This cover closes one half of a balancing board from above, over frame and wheel. Datum: x from the waist, y and z from the axle line, mm.

- Lower shell: seam z = 0, half width 34.5 at the waist, 92 from x = 132; screws (21, ±28.5), (230, ±84). Its end lip rises to z = 6, outer face x = 228.6.
- Frame screws from below, seats z = 10: (78, ±49.5), (140, ±79), (197, ±79).
- Foot pad: x 88 to 219, y ±71, corners R48 and R6, rim z = 26; its flange, top z = 24, must be held down.
- Tyre 165 x 45, centred x = 263; hub 132 across, left visible; axle 16.
- Indicator board: top z = 24.6, screws (12, 7), (38, -7). Window over it: x 4.5 to 44, y ±27, three snap hooks.
- Keeps wheel spray out; carries no rider.
- Several colours; 200,000 a year, for both ends.

Deck and fender are one ABS moulding with a 2.5 mm wall, sprayed afterwards so that one tool serves every colour. Nothing in it is handed: turned end for end, the same shell fits the other half.

The deck's underside lies at z = 23.5 and squeezes the pad's flange by 0.5 mm, so the pad needs no screws. Ten posts, 7.6 mm across, take tapping screws from below and leave the visible face clean. Ribs tie the four seam posts to the wall.

Over the tyre the fender's inside is at radius 90.5 mm, 8 mm clear of the tread; beside the tyre's outer face about 3 mm is left. Its outer wall is cut away at radius 68 mm, 2 mm outside the hub.

Spray is stopped by a cross wall, 1.6 mm thick at its free edge. It comes down to the seam just outside the lower shell's lip, with a 6 mm lap and a 0.4 mm gap, so water runs down on the wheel side. Its notch leaves 0.6 mm round the axle.

The model, in build123d:

```python
"""Top shell."""

import functools
import math
from bisect import bisect
from build123d import *

WHEEL_X = 263
TOP_ROWS = [
    (0, 34.5, 34.5, 32.5, 0.56), (12, 35, 34.5, 32.5, 0.56), (24, 37.5, 34, 32, 0.58), (36, 42.5, 33, 31, 0.61),
    (48, 50, 31.5, 30, 0.64), (60, 58.5, 29.5, 28, 0.67), (72, 67, 27.5, 26, 0.70), (84, 75.5, 26, 24, 0.73),
    (96, 83, 26, 22, 0.75), (108, 88.5, 26, 20, 0.77), (120, 91.5, 26, 19, 0.78), (132, 92, 26, 19, 0.78), (256, 92, 26, 19, 0.78),
]
BOTTOM_ROWS = [
    (0, 34.5, 34.5, 32.5, 0.56), (12, 35, 35, 32.5, 0.56), (24, 37.5, 36.5, 34, 0.56), (36, 42.5, 39, 37, 0.57),
    (48, 50, 42.5, 41, 0.58), (60, 58.5, 46, 45, 0.59), (72, 67, 49, 49, 0.60), (84, 75.5, 51, 52, 0.61),
    (96, 83, 52, 55, 0.62), (108, 88.5, 52.5, 57, 0.62), (120, 91.5, 52.5, 58, 0.62), (132, 92, 52.5, 58, 0.62), (256, 92, 52.5, 58, 0.62),
]
SKIN_FROM, SKIN_TO, SKIN_STEP = -4, 256, 10
WALL, SIDE_DRAFT, DRAFT, SHUT_OFF = 2.5, 2, 1, 3
SHELL_IN, DECK_Z = 0.8, 26
FENDER_R, FENDER_IN, FENDER_OUT, FENDER_ARCH = 93, 227, 291.5, 68
FENDER_INNER_R, FENDER_OUTER_R, FENDER_BLEND, FENDER_LEAN = 18, 20, 6, 3
SPLASH_X = 229
SPLASH_T = 1.6
LAP_Z = 6
AXLE_NOTCH = 8.6
PAD_IN, PAD_OUT, PAD_HALF, PAD_NOSE_R, PAD_HEEL_R = 88, 219, 71, 48, 6
WINDOW_IN, WINDOW_OUT, WINDOW_HALF, WINDOW_T = 4.5, 44, 27, 1.2
HOOK_X = 12
HOOK_W = 6
HOOK_T = 1
SIDE_CATCH_Z = 15
TIP_CATCH_Z = 25.5
INDICATOR_X = 25
INDICATOR_Z = 23
APERTURE = 15
INDICATOR_HOLES = [(-13, 7), (13, -7)]
BOARD_T = 1.6
BOARD_PILOT = 1.7
POSTS = [(x, way * y) for x, y in ((21, 28.5), (230, 84)) for way in (1, -1)]  # bottom shell to top shell
CUPS = [(x, way * y) for x, y in ((78, 49.5), (140, 79), (197, 79)) for way in (1, -1)]  # frame to top shell
POST_D = 7.6
PILOT_D = 3
POST_PILOT = 19
CUP_Z = 10
TRAY_OUT = 225


def slope(degrees):
    return math.tan(math.radians(degrees))


def polar(radius, degrees, centre=(0, 0)):
    return centre[0] + radius * math.cos(math.radians(degrees)), centre[1] + radius * math.sin(math.radians(degrees))


def posts(spots, d, z0, z1, draft=0):
    """Round posts or pins, d across at z0, that grow by the draft toward z1."""
    height, planes = abs(z1 - z0), [Plane((x, y, z0), z_dir=(0, 0, math.copysign(1, z1 - z0))) for x, y in spots]
    if draft:
        return [Solid.make_cone(d / 2, d / 2 + height * slope(draft), height, plane) for plane in planes]
    return [Solid.make_cylinder(d / 2, height, plane) for plane in planes]


def drafted(sketch, z0, z1, draft):
    """The sketch, laid at z0 and drawn to z1, narrowing by the draft."""
    with BuildPart() as prism:
        extrude(sketch, abs(z1 - z0), dir=(0, 0, 1), taper=draft)
    return Pos(0, 0, z0) * (prism.part if z1 > z0 else prism.part.mirror(Plane.XY))


def outline(corners, radius=0):
    """A closed outline through the corners, which are rounded if a radius is given."""
    clockwise = sum(a[0] * b[1] - b[0] * a[1] for a, b in zip(corners, [*corners[1:], corners[0]])) < 0
    with BuildSketch() as sketch:
        Polygon(*(corners[::-1] if clockwise else corners), align=None)
        if radius:
            fillet(sketch.vertices(), radius)
    return sketch.sketch


def block(x0, x1, y0, y1, z0, z1, draft=0, radius=0):
    """A rib, lug or pocket that has these sides at z0 and narrows toward z1."""
    return drafted(outline([(x0, y0), (x1, y0), (x1, y1), (x0, y1)], radius), z0, z1, draft)


def turned(profile, axis=Axis.Z):
    """A solid of revolution from (radius, place along the axis) corners."""
    with BuildPart() as solid:
        if axis == Axis.Z:
            revolve(Plane.XZ * outline(profile), axis)
        else:
            revolve(outline([(x, r) for r, x in profile]), axis)
    return solid.part


def row_at(rows, x):
    """The sizes at x, on curves that pass through the rows and never overshoot them."""

    def rate(j, i):
        return (rows[j + 1][i] - rows[j][i]) / (rows[j + 1][0] - rows[j][0]) if 0 <= j < len(rows) - 1 else 0

    def tangent(j, i):
        before, after = rate(j - 1, i), rate(j, i)
        return 2 * before * after / (before + after) if before * after > 0 else 0

    k = min(max(bisect([row[0] for row in rows], x) - 1, 0), len(rows) - 2)
    step = rows[k + 1][0] - rows[k][0]
    t = min(max((x - rows[k][0]) / step, 0), 1)
    return [
        (1 + 2 * t) * (1 - t) ** 2 * rows[k][i] + t * (1 - t) ** 2 * step * tangent(k, i)
        + t * t * (3 - 2 * t) * rows[k + 1][i] + t * t * (t - 1) * step * tangent(k + 1, i)
        for i in range(1, 5)
    ]


@functools.cache
def hull(side, inset):
    """The smooth body of a half above (side 1) or below (side -1) the seam, lying inset under the skin."""
    rows, sections = TOP_ROWS if side > 0 else BOTTOM_ROWS, []
    for x in range(SKIN_FROM, SKIN_TO + 1, SKIN_STEP):
        half, high, corner, full = row_at(rows, x)
        before, after = row_at(rows, x - 4), row_at(rows, x + 4)
        across, up = (math.hypot(1, (after[i] - before[i]) / 8) for i in (0, 1))
        half, high, corner = half - inset * across, high - inset * up, corner - inset * across
        lean = slope(SIDE_DRAFT) * across * full * high
        poles = [(half, 0), (half - lean, full * high), (half - (1 - full) * corner, high), (half - corner, high)]
        rear, front = ([Vector(x, way * y, side * z) for y, z in poles] for way in (1, -1))
        sections.append(Wire([Edge.make_bezier(*rear), Edge.make_line(rear[-1], front[-1]), Edge.make_bezier(*front[::-1]), Edge.make_line(front[0], rear[0])]))
    return Solid.make_loft(sections)


def fender_section(inset):
    """The fender's section, x along the axle and y the radius."""
    lean, top = slope(FENDER_LEAN), FENDER_R - inset
    inner, outer = FENDER_IN + inset, FENDER_OUT - inset + lean * FENDER_ARCH
    with BuildSketch() as sketch:
        Polygon((inner, 0), (outer, 0), (outer - lean * top, top), (inner + lean * top, top), align=None)
        fillet(sketch.vertices().group_by(Axis.Y)[-1].sort_by(Axis.X)[0], FENDER_INNER_R - inset)
        fillet(sketch.vertices().group_by(Axis.Y)[-1].sort_by(Axis.X)[-1], FENDER_OUTER_R - inset)
    return sketch.sketch


@functools.cache
def top_body(inset):
    """Deck and fender as one solid, blended where they meet."""
    with BuildPart() as body:
        revolve(fender_section(inset), Axis.X, 180)
        add(hull(1, inset))
        boxes = [(edge, edge.bounding_box()) for edge in body.edges().filter_by(GeomType.BSPLINE)]
        fillet([edge for edge, box in boxes if FENDER_IN < box.min.X and box.max.X < SKIN_TO - 2 and 1 < box.max.Z < DECK_Z + 1], FENDER_BLEND + inset)
    return body.part


def pad_outline(grow=0):
    with BuildSketch() as sketch:
        with Locations(((PAD_IN + PAD_OUT) / 2, 0)):
            Rectangle(PAD_OUT - PAD_IN + 2 * grow, 2 * (PAD_HALF + grow))
        fillet(sketch.vertices().group_by(Axis.X)[0], PAD_NOSE_R + grow)
        fillet(sketch.vertices().group_by(Axis.X)[-1], max(PAD_HEEL_R + grow, 1.5))
    return sketch.sketch


def window_outline(grow=0):
    with BuildSketch() as sketch:
        with Locations((WINDOW_IN - grow, 0)):
            Rectangle(WINDOW_OUT - WINDOW_IN + 2 * grow, 2 * (WINDOW_HALF + grow), align=(Align.MIN, Align.CENTER))
        fillet(sketch.vertices().group_by(Axis.X)[-1], WINDOW_HALF - HOOK_W / 2 - 1 + grow)
        fillet(sketch.vertices().group_by(Axis.X)[0], 1.5 + grow)
    return sketch.sketch


HOOKS = [
    (Location((HOOK_X, WINDOW_HALF, SIDE_CATCH_Z), (0, 0, 90)), 8),
    (Location((HOOK_X, -WINDOW_HALF, SIDE_CATCH_Z), (0, 0, -90)), 8),
    (Location((WINDOW_OUT, 0, TIP_CATCH_Z)), 8),
]
INDICATOR_SCREWS = [(INDICATOR_X + x, y) for x, y in INDICATOR_HOLES]


def hook_slots():
    side = HOOK_W / 2 + 1.1
    return [place * (block(-HOOK_T - 1.9, 2, -side, side, high + 4, 0, SHUT_OFF) & block(-6, 0.35, -8, 8, high + 4, 0, 0.5)) for place, high in HOOKS]


def wheel_arch():
    return turned([(0, WHEEL_X), (FENDER_ARCH, WHEEL_X), (FENDER_ARCH, FENDER_OUT + 40), (0, FENDER_OUT + 40)], Axis.X)


def top_trim():
    """Ends the top shell at the waist."""
    return block(SHELL_IN, FENDER_OUT + 20, -120, 120, 0, 120, DRAFT)


def axle_notch(side):
    """Lets the axle into a wall from above (side 1) or from below (side -1)."""
    reach = LAP_Z + 1
    with BuildSketch() as sketch:
        Circle(AXLE_NOTCH)
        corner = polar(AXLE_NOTCH, -side * SHUT_OFF)
        mouth = (corner[0] + (reach + abs(corner[1])) * slope(SHUT_OFF), side * reach)
        add(outline([corner, mouth, (-mouth[0], mouth[1]), (-corner[0], corner[1])]))
    return along_neck(sketch.sketch, TRAY_OUT, SPLASH_X + 2 * SPLASH_T)


def splash_wall():
    high = DECK_Z + 2 * FENDER_BLEND
    spread = high * slope(0.6)
    return block(SPLASH_X - spread, SPLASH_X + SPLASH_T + spread, -100, 100, high, 0, 0.6) - axle_notch(-1)


def along_neck(sketch, x0, x1, draft=0):
    """A sketch seen from the wheel (y across, z up), drawn along the axle line from x0 to x1."""
    return Plane.YZ * drafted(sketch, x0, x1, draft)


with BuildPart() as room:
    add(top_body(WALL))
    add(posts(POSTS, POST_D, 0, 60, 0.6), mode=Mode.SUBTRACT)
    add(posts(CUPS, POST_D, CUP_Z, 40, 0.6), mode=Mode.SUBTRACT)
    add(splash_wall(), mode=Mode.SUBTRACT)
    add([block(x - 1, x + 1, y, y * 1.3, 40, 1, 0.5) for x, y in POSTS], mode=Mode.SUBTRACT)  # ribs tie the posts to the wall
    add(posts(INDICATOR_SCREWS, 4.4, INDICATOR_Z + BOARD_T, 40, DRAFT), mode=Mode.SUBTRACT)
    add([place * block(0.1, 2.4 if place.position.Y == 0 else 8, -HOOK_W / 2 - 1.3, HOOK_W / 2 + 1.3, high + 6, 0) for place, high in HOOKS], mode=Mode.SUBTRACT)  # ledges for the window's hooks
with BuildPart() as window_seat:
    add(drafted(window_outline(0.15), 10, 45, 0))
    add(hull(1, WINDOW_T + 0.05), mode=Mode.SUBTRACT)
with BuildPart() as shell:
    add(top_body(0))
    add(top_trim(), mode=Mode.INTERSECT)
    add(room.part, mode=Mode.SUBTRACT)
    add(wheel_arch(), mode=Mode.SUBTRACT)
    add(drafted(pad_outline(), DECK_Z - WALL - 1, DECK_Z + 3, 0), mode=Mode.SUBTRACT)
    add(window_seat.part, mode=Mode.SUBTRACT)
    add(posts([(INDICATOR_X, 0)], APERTURE, 26, 40), mode=Mode.SUBTRACT)
    add(hook_slots(), mode=Mode.SUBTRACT)
    add(posts(POSTS, PILOT_D + 0.1, 0, POST_PILOT, -0.5), mode=Mode.SUBTRACT)
    add(posts(CUPS, PILOT_D + 0.1, CUP_Z, CUP_Z + 12, -0.5), mode=Mode.SUBTRACT)
    add(posts(INDICATOR_SCREWS, BOARD_PILOT, INDICATOR_Z, INDICATOR_Z + 7.1), mode=Mode.SUBTRACT)

result = shell.part
```
